Four of these carry a plastic electrics box on a robot's steel rails, and hold the tray inside it. No water may get in where they pass the floor.

Going up from the rail's top face:

- Rail: 10 mm thick, with an M5 thread right through. Nothing may stick out beneath it.
- Box: underside at 5 mm. The floor and its boss are 7 mm thick there, with a 9 mm hole.
- Seal: a soft rubber washer, 8 x 16 x 2 mm, under the floor, to be squeezed by 0.4 mm.
- Tray: 2 mm sheet with a 4.5 mm hole, lying on the boss at 12 mm. It must come out from above.

The loaded box weighs about 4 kg; allow 5 g for kerbs, so 50 N a foot. Hot spray outside. We use 400 a year.

A screw through the floor would be a leak path, so the foot is one solid post: it passes the hole and is threaded from inside, but the thread is blind. It is all turning with a hexagon, and stainless 303 suits both the lathe and the spray.

Below is an M5 stud 8 mm long, which stays inside the 10 mm rail. A 17 mm hexagon takes the spanner and is broad enough for the whole rubber washer. It is 3.4 mm high, so 1.6 mm is left under the floor and the 2 mm washer is squeezed by 0.4.

The post is 8 mm across in the 9 mm hole, which forgives small errors in the four positions. It ends at 12 mm, level with the boss, so the tray is clamped on metal and the washer's squeeze doesn't depend on the screw.

An M4 thread 7.5 mm deep takes the tray's screw. At 50 N the strength isn't in question.

The model, in FreeCAD:

```python
"""Box foot."""

import math

import FreeCAD as App
import Part
from FreeCAD import Vector

EDGE = 0.4  # lead-in on turned ends and bores
M4 = (4, 0.7)
M5 = (5, 0.8)
FINE_RELIEF = 1.6
BOX_FOOT = 5
BOX_WALL = 3
FOOT_AF = 17
FOOT_STUD_L = 8
FOOT_POST_D = 8
FOOT_TAP_DEEP = 7.5
FOOT_SEAL_T = 2
FOOT_SEAL_SQUEEZE = 0.4
BOSS_H = 4
TRAY_Z = BOX_WALL + BOSS_H


def stepped(z, *steps, edge=EDGE):
    """(diameter, z) points of a turned outline that starts at z and runs through steps (diameter, z of its end), with its corners broken."""
    points = []
    for k, (d, end) in enumerate(steps):
        opens = k == 0 or d - steps[k - 1][0] > 2 * edge
        closes = k == len(steps) - 1 or d - steps[k + 1][0] > 2 * edge
        points += [(d - 2 * edge, z), (d, z + edge)] if opens else [(d, z)]
        points += [(d, end - edge), (d - 2 * edge, end)] if closes else [(d, end)]
        z = end
    return points


def section(outside, inside=None):
    """Half the section of a round piece about z, between two lists of (diameter, z)."""
    inside = inside or [(0, outside[0][1]), (0, outside[-1][1])]
    points = [Vector(0, d / 2, z) for d, z in outside + inside[::-1]]
    return Part.Face(Part.makePolygon(points + points[:1]))


def turned(half):
    """The round piece with this half section."""
    return Part.makeSolid(half.revolve(Vector(0, 0, 0), Vector(0, 0, 1), 360))


def outside_hexagon(across, low, high):
    """What the cutter takes off a round collar to leave a hexagon."""
    r = across / 2 / math.cos(math.pi / 6)
    corners = [Vector(r * math.cos(k * math.pi / 3), r * math.sin(k * math.pi / 3), low) for k in range(6)]
    hexagon = Part.Face(Part.makePolygon(corners + corners[:1])).extrude(Vector(0, 0, high - low))
    return Part.makeCylinder(across, high - low, Vector(0, 0, low)).cut(hexagon)


def corners_d(across):
    """The collar that a hexagon is cut from: a little under its corners, which stay round."""
    return round(1.13 * across, 1)


def groove(inner, outer, z, width):
    return section([(outer, z), (outer, z + width)], [(inner, z), (inner, z + width)])


def relief_d(thread):
    return round(thread[0] - 1.6 * thread[1], 1)


def relief(thread, z, width):
    """The run-out groove of an outside thread, from z up."""
    return groove(relief_d(thread), thread[0] + 0.5, z, width)


FOOT_COLLAR, FOOT_TOP = BOX_FOOT - FOOT_SEAL_T + FOOT_SEAL_SQUEEZE, BOX_FOOT + TRAY_Z
FOOT_OUTSIDE = stepped(-FOOT_STUD_L, (M5[0], 0), (corners_d(FOOT_AF), FOOT_COLLAR), (FOOT_POST_D, FOOT_TOP))

foot = turned(section(FOOT_OUTSIDE))
foot = foot.cut(outside_hexagon(FOOT_AF, 0, FOOT_COLLAR))
foot = foot.cut(turned(relief(M5, -FINE_RELIEF, FINE_RELIEF)))
tap_depth = FOOT_TAP_DEEP + 1.5
foot = foot.cut(Part.makeCylinder(M4[0] / 2, tap_depth, Vector(0, 0, FOOT_TOP - tap_depth)))

result = foot.removeSplitter()
Part.show(result)
```
